- Cross member in the floor frame of a motion simulator; the moving deck rolls on it.
- Datum: middle of the frame, top surface.
- Joins two frame rails, 120 mm high, whose inner faces lie 640 mm to each side. Tops flush.
- Three of the four carry steel tracks, 220 x 64 x 3 mm, lengthwise on top, 240 or 290 mm to each side; the rearmost's lie 15 mm ahead of its middle line.
- Two carry a 10 mm pivot plate, 100 mm wide, at the middle.
- Two take the ST4.8 tapping screws of the side floor plates, 424 mm to each side.
- Smaller tubes, up to 30 mm high, butt against its sides with tops flush.
- Worst load: 1.5 kN down from one castor, 290 mm from the middle.
- Indoors, with dirty shoes above.
- 240 a year; all four places in a frame should take the same part.

The job is a 1,280 mm beam with a flat top wide enough to carry a 64 mm track. I saw it from 60 x 40 x 2 mm S235 box tube, laid flat. A centred track then overhangs by 2 mm on each side, and the offset one by 17 mm on one side. The 40 mm height leaves room for the smaller tubes to butt on.

The castor's 1.5 kN acts 350 mm from one rail. With the ends taken as free, the moment is 1,500 x 350 x 930 / 1,280 = 381,000 N mm. On a section modulus of about 4,900 mm3 that is 78 MPa, a third of yield, and the tube sags about 2 mm; the welded ends reduce both.

Two 3.8 mm pilot holes, 424 mm from the middle, go through the top wall only and take the tapping screws. They also let air out while the ends are welded shut. Every tube gets them, so one part fits all four places. Powder coat follows welding.

The part in CadQuery (millimetres):

```python
"""Base tube. It runs along x; the origin is the middle of the tube, 20 mm below its top surface."""

import cadquery as cq

SIDES = (-1, 1)  # the driver's left and right; y points forward
RAIL_TUBE = (80, 120, 2, 4)
CROSS_TUBE = (60, 40, 2, 4)
TREAD_PILOT = 3.8
BASE_W = 1440
BASE_INNER = BASE_W - 2 * RAIL_TUBE[0]
SIDE_TREAD_X = 540
SIDE_SCREWS_X = 116


def box_tube(size, length):
    """A length of box tube along x, about its middle."""
    w, h, wall, r = size
    bore = cq.Workplane().box(length, w - 2 * wall, h - 2 * wall).edges("|X").fillet(r - wall)
    return cq.Workplane().box(length, w, h).edges("|X").fillet(r).cut(bore)


size = CROSS_TUBE
length = BASE_INNER

result = (
    box_tube(size, length)
    .faces(">Z")
    .workplane(origin=(0, 0, size[1] / 2))
    .pushPoints([(s * (SIDE_TREAD_X - SIDE_SCREWS_X), 0) for s in SIDES])
    .hole(TREAD_PILOT, size[2] + 1)
)
```
